Along each side of a sewer crawler, idler gears carry the drive from the rear axle to the front one, and each turns on one of these pins. The pin stands in a blind hole in the hull, 9.98 mm in diameter and 8.5 deep. A 10 mm wide gear pocket follows, then a blind hole in the side cover, 9.99 mm in diameter and 4.2 deep, which also locates the cover. The gear's pressed-in bush is 8 mm long and closes to a bore between 9.99 and 10.06 mm. Both neighbouring gears push the same way, so the pin sees up to 2.9 kN across it, in grease. With ten to a machine, 400 a year are needed.

One plain diameter cannot serve here: a pin that grips the 9.98 mm hole would jam in the tightest bush. So I turn it in two steps from 420 stainless, then harden and grind it. The foot is 10.012 mm, a press fit of 0.03 in the hull. The journal is 9.96 mm, which leaves the bush 0.03 to 0.10 mm of play and slips into the cover.

Supported on both sides of the 10 mm pocket, the pin bends with at most 2,900 N × 10/4 = 7.3 N·m, or 75 MPa. The length of 22 mm puts 3.5 mm into the cover and leaves 0.7 free at the bottom, so the cover seats on the hull and not on the pins. The journal's end has a 1 mm chamfer and the foot a 0.5 mm one. That guides the cover on and tells the fitter which end to press.

The model, in CadQuery:

```python
"""Idler pin."""

import cadquery as cq

PLAY = 0.04
LEAD_IN = 0.5
JOURNAL_GRIP = 0.012
IDLER_PIN = 10
IDLER_SEAT = 8.5
IDLER_JOURNAL = IDLER_PIN - PLAY  # the wrapped bushes close to 9.99 to 10.06 as they are pressed in, which leaves 0.03 at least


def round_piece(*points):
    """Round piece, from the (diameter, z) pairs of its half section."""
    return (
        cq.Workplane("XZ")
        .polyline([(d / 2, z) for d, z in points])
        .close()
        .revolve(360, (0, 0), (0, 1))
    )


length = 22

foot = IDLER_PIN + JOURNAL_GRIP

result = round_piece(
    (0, 0),
    (IDLER_PIN - 1, 0),
    (foot, LEAD_IN),
    (foot, IDLER_SEAT - 0.5),
    (IDLER_JOURNAL, IDLER_SEAT),
    (IDLER_JOURNAL, length - 1),
    (IDLER_PIN - 2, length),
    (0, length),
)
```
